This part carries one motor of a racing quadcopter. Measure u outward from the frame's centre along the line to the motor, and v square to it, positive to the left when you look outward from above.

The motor sits on top at u = 97.2 mm: four M3 holes on a 16 mm circle, with a shaft end up to 5.5 mm across below its base. The inner end is clamped between two flat plates that reach out to at least u = 33.5. One M3 screw passes through at (27, 0), and another at (26.1, 11.6), whose head must not touch the lower plate.

Between the plates lies a block 4.7 mm thick, which must stay unclamped. It is 27.4 mm square with R3.7 corners; one corner points at (19.4, 0.35), its sides about 45 degrees to u. The side to the left of that corner carries a pointed nose, 4 mm high, with an R3.5 tip; without that radius it would end at (13.3, 13.8). Only the block's upper 1.8 mm runs out into the nose. The nose's flank faces outward, nearly square to u, flat at u = 13.4 from v = 7 to 10, and should stop the part if a crash drives it inward. The part should locate on that corner and pull off outward.

Thrust is 16 N up. A hard landing gives 100 N up or down at the motor, without lasting bend. Damage must leave no splinters. Keep it light. We need 800 a year of this hand.

The landing load governs, and splinters rule out carbon laminate, so I rout the arm from 5 mm 7075-T6. That is 0.3 mm thicker than the block, so the plates clamp only the arm.

The shank is 8.5 mm wide. Six triangular bays, cut from below to a 1 mm floor, lighten it and leave a zigzag rib against twist. At the first bay, 100 N on a 58 mm lever gives about 270 MPa, against a yield of about 500. The corners will see more, so the two inner bays have R3 tips. The side walls thin from 1.9 to 1 mm as the moment falls.

The root forks round the block's corner with 0.05 mm of gap. The left tine comes as close to the nose's flank, so a blow inward lands there too and doesn't just wedge the fork open. A side lobe takes the second screw, its head sunk in a pocket. Both holes are 3.1 mm, close on M3, to limit play. Three holes hold the motor, and their pockets take the screw heads. A 6.2 mm hole clears the shaft.

The part in build123d (millimetres):

```python
"""Arm."""

import math
from build123d import *

ARM_T = 5
EDGE = 0.3  # chamfer on milled edges and holes
ARM_FLOOR = 1
POCKET_R = 1.3
MOTOR_X, MOTOR_Y = 67.5, 70
ARM_L = math.hypot(MOTOR_X, MOTOR_Y)
ARM_ANGLE = math.degrees(math.atan2(MOTOR_Y, MOTOR_X))
MOTOR_PCD, SHAFT_HOLE = 16, 6.2  # base of a 22xx motor, three of its four M3 holes
ARM_SCREW_R = 27  # on the arm's own line
POST_X, POST_Y = 26.5, 10.75
STACK = 20  # square hole pattern in the block, here called the key; it sets the block's size
M3_CLOSE = 3.1
M3_CLEAR = 3.2
KEY_CORNER_R = 3.7
KEY_HALF = STACK / 2 + KEY_CORNER_R
KEY_NOSE = 5.5
SHANK_W = 8.5
LOBE_R = 6.5  # of root and plates, round the arm's screw
POST_LOBE_R = 4.2
ROOT_GAP, TINE_L, SHOULDER_X = 0.05, 3.6, 9  # the fork round the key
MOTOR_PAD = [(-14.5, -SHANK_W / 2, 9), (-7.2, -10.7, 4), (0.5, -9.6, 15), (11.7, -11, 4.4), (8.3, -0.5, 9), (13.2, 13.9, 2.4), (-11, SHANK_W / 2, 16)]  # u from the motor
MOTOR_POCKETS = [  # between the rim, three ribs and the shaft's collar; they take the motor screws' heads
    [(-14, -3, POCKET_R), (-6.9, -9.6, 3), (-0.5, -8.7, POCKET_R), (-0.5, -4, POCKET_R), (-4, -3, 2.5), (-4, 3, 2.5), (-0.5, 4, POCKET_R), (-0.5, 7.3, POCKET_R), (-5.1, 5.5, POCKET_R)],
    [(0.5, -4, POCKET_R), (0.5, -8.6, POCKET_R), (10.3, -9.8, 3.4), (7.6, -0.5, POCKET_R), (4, -0.5, POCKET_R), (3, -3, 2.5)],
    [(0.5, 4, POCKET_R), (3, 3, 2.5), (4, 0.5, POCKET_R), (7.6, 0.5, POCKET_R), (11.6, 12.2, 1.4), (0.5, 7.7, POCKET_R)]]
ROOT_POCKETS = [  # the first takes the head of the screw in the side lobe
    [(14.4, 10.9, POCKET_R), (14.4, 6.7, POCKET_R), (19.2, 2.1, POCKET_R), (24, 2.1, POCKET_R), (28.4, 4.5, POCKET_R), (30, 16.25, 3.15)],
    [(19.1, 0.7, POCKET_R), (17.9, -5.5, POCKET_R), (27, -5.5, POCKET_R), (23.6, -1.5, 2), (23.6, 0.7, POCKET_R)]]
BAY_START, BAY_PITCH, BAY_L = 39.5, 8.4, 14
BAY_WALLS = [1.9, 1.6, 1.3, 1, 1, 1]
ROOT_BAYS, ROOT_BAY_TIP_R = 2, 3  # the bays next to the clamp have blunt tips, so that they don't notch the side walls


def rounded(corners):
    """A polygon with each corner (x, y, radius) rounded."""
    with BuildSketch(mode=Mode.PRIVATE) as outline:
        with BuildLine():
            FilletPolyline([(x, y) for x, y, _ in corners], radius=[r for _, _, r in corners], close=True)
        make_face()
    face = outline.face()
    return face if face.normal_at().Z > 0 else -face


def on_arm(x, y):
    """The frame's point (x, y), as (u, v) on the front right arm."""
    point = Vector(x, y).rotate(Axis.Z, ARM_ANGLE)
    return point.X, point.Y


def from_motor(corners):
    """Corners about the motor's axis, on the arm."""
    return [(ARM_L + u, v, r) for u, v, r in corners]


def bay(k, wall):
    """The shank's k-th triangle; they point left and right in turn."""
    u, v = BAY_START + k * BAY_PITCH, (SHANK_W / 2 - wall) * (-1) ** k
    tip_r = ROOT_BAY_TIP_R if k < ROOT_BAYS else POCKET_R
    return [(u - BAY_L / 2, -v, POCKET_R), (u + BAY_L / 2, -v, POCKET_R), (u, v, tip_r)]


post_u, post_v = on_arm(POST_X, -POST_Y)
lobe_u, lobe_v, fork = post_u + POST_LOBE_R, post_v + POST_LOBE_R, KEY_HALF + ROOT_GAP
post_lobe = [(lobe_u + 3.5, SHANK_W / 2, 6), (lobe_u - 0.8, 6.4, 1.6), (lobe_u + 0.8, lobe_v + 2, POST_LOBE_R)]
tines = [(*on_arm(fork + TINE_L, TINE_L - KEY_NOSE), 0.8), (*on_arm(fork, -KEY_NOSE), 2), (*on_arm(fork, -fork), KEY_CORNER_R + ROOT_GAP), (*on_arm(SHOULDER_X, -fork), 0.6)]
shoulder = [(17.8, -LOBE_R, 1.5), (ARM_SCREW_R + 2, -LOBE_R, LOBE_R), (ARM_SCREW_R + 6, -SHANK_W / 2, 4)]
with BuildPart() as arm:
    extrude(rounded(from_motor(MOTOR_PAD) + post_lobe + tines + shoulder), ARM_T)
    with Locations((ARM_L, 0)):
        Hole(SHAFT_HOLE / 2)
        with PolarLocations(MOTOR_PCD / 2, 3, start_angle=-135, angular_range=270):
            Hole(M3_CLEAR / 2)
    with Locations((ARM_SCREW_R, 0), (post_u, post_v)):
        Hole(M3_CLOSE / 2)
    chamfer(arm.faces().filter_by(Axis.Z).edges(), EDGE)
    # Pockets in the underside
    bays = [bay(k, wall) for k, wall in enumerate(BAY_WALLS)]
    for pocket in ROOT_POCKETS + bays + [from_motor(corners) for corners in MOTOR_POCKETS]:
        extrude(rounded(pocket), ARM_T - ARM_FLOOR, mode=Mode.SUBTRACT)

result = arm.part
```
